- Two of these cross members carry a petrol generator in the frame of a walk-behind concrete machine.
- Each spans two steel rails, 30 mm square, whose inner faces are 602 mm apart. It is fixed to both.
- Two rubber mounts, 40 mm across, stand on it, 235 mm each side of the middle. Their seats are level with the rails' tops. Each mount has an M8 thread in its underside and covers its seat, so it can be reached only from below.
- Nothing may hang more than 40 mm below the seats: wet concrete passes underneath.
- The generator weighs 58 kg with fuel, shared by four mounts. Allow three times that for bumps.
- Outdoors, hosed down daily.
- 600 a year.

The load is small: 58 × 9.81 / 4 = 142 N per mount, or 427 N on a bump. Room below and access to the screws settle the shape.

I take 30 × 30 × 3 square tube in S235, sawn to 602 mm, so it lies flush with the rails and welds square between them. At each mount the upper wall has a 9 mm hole. The lower wall has a 14 mm hole, through which the 13 mm head of an M8 cap screw passes. The head then bears inside the upper wall: nothing hangs below, and the screw doesn't crush the tube.

Those holes are also the weakest section. They lie 66 mm from the rail, so a bump gives at most 427 × 66 = 28 N m. With about 1,540 mm³ left there, that is 18 MPa.

The tube is powder-coated after welding.

The part in build123d (millimetres):

```python
"""Generator bearer. It runs along z, from one rail's inner face at z = 0 to the other's; +y is up."""

from math import radians, sin, tan
from build123d import *

Y = Vector(0, 1, 0)
CLEAR = {3: 3.4, 4: 4.5, 5: 5.5, 6: 6.6, 8: 9, 10: 11, 12: 12.5}
HEAD_D = {3: 5.5, 4: 7, 5: 8.5, 6: 10, 8: 13, 10: 16}  # ISO 4762
FRAME_Y = 301  # from the middle to the inner face of each rail
TUBE = 30
FRAME_WALL = 3
TUBE_WALL = 2
TUBE_R = 1
RIVET_NUT_HOLE = 7
GENERATOR_FEET_Y = 235


def outline(points):
    """A face from corners (u, v), or (u, v, radius) where a corner is rounded."""
    spots, edges = [Vector(*p[:2]) for p in points], []
    ends = []
    for k, p in enumerate(spots):
        back, on = (spots[k - 1] - p).normalized(), (spots[(k + 1) % len(spots)] - p).normalized()
        r = points[k][2] if len(points[k]) > 2 else 0
        half = radians(back.get_angle(on)) / 2
        ends.append((p + back * (r / tan(half)), p + on * (r / tan(half))))
        if r:
            edges.append(Edge.make_three_point_arc(ends[k][0], p + (back + on).normalized() * (r / sin(half) - r), ends[k][1]))
    edges += [Edge.make_line(a[1], b[0]) for a, b in zip(ends, ends[1:] + ends[:1]) if (a[1] - b[0]).length > 1e-6]
    face = Face(Wire.combine(edges)[0])
    return face if face.normal_at().Z > 0 else -face


def oblong(u, v, r=0):
    return outline([(u[0], v[0], r), (u[1], v[0], r), (u[1], v[1], r), (u[0], v[1], r)])


def about(size, middle=0):
    return middle - size / 2, middle + size / 2


def facing(point, z, x=None):
    return Location(Plane(origin=point, z_dir=z, x_dir=x))


def block(x, y, z, r=0, mode=Mode.ADD):
    extrude(Plane.XY.offset(z[0]) * oblong(x, y, r), amount=z[1] - z[0], mode=mode)


def holes(points, way, d, length=100):
    """Holes of that length, centred on the points."""
    with Locations(*[facing(p, way) for p in points]):
        Cylinder(d / 2, length, mode=Mode.SUBTRACT)


def box_tube(w, h, length, wall=TUBE_WALL):
    """Rectangular tube about the z axis, from z = 0."""
    block(about(w), about(h), (0, length), wall + TUBE_R)
    block(about(w - 2 * wall), about(h - 2 * wall), (0, length), TUBE_R, Mode.SUBTRACT)


length = 2 * FRAME_Y
nuts = ()
bolted = about(2 * GENERATOR_FEET_Y, FRAME_Y)
bolt = 8
h = TUBE
wall = FRAME_WALL

with BuildPart() as tube:
    box_tube(TUBE, h, length, wall)
    if nuts:
        holes([(0, h / 2, z) for z in nuts], Y, RIVET_NUT_HOLE, 10)
    if bolted:
        holes([(0, h / 2, z) for z in bolted], Y, CLEAR[bolt], 10)
        holes([(0, -h / 2, z) for z in bolted], Y, HEAD_D[bolt] + 1, 10)

result = tube.part
```
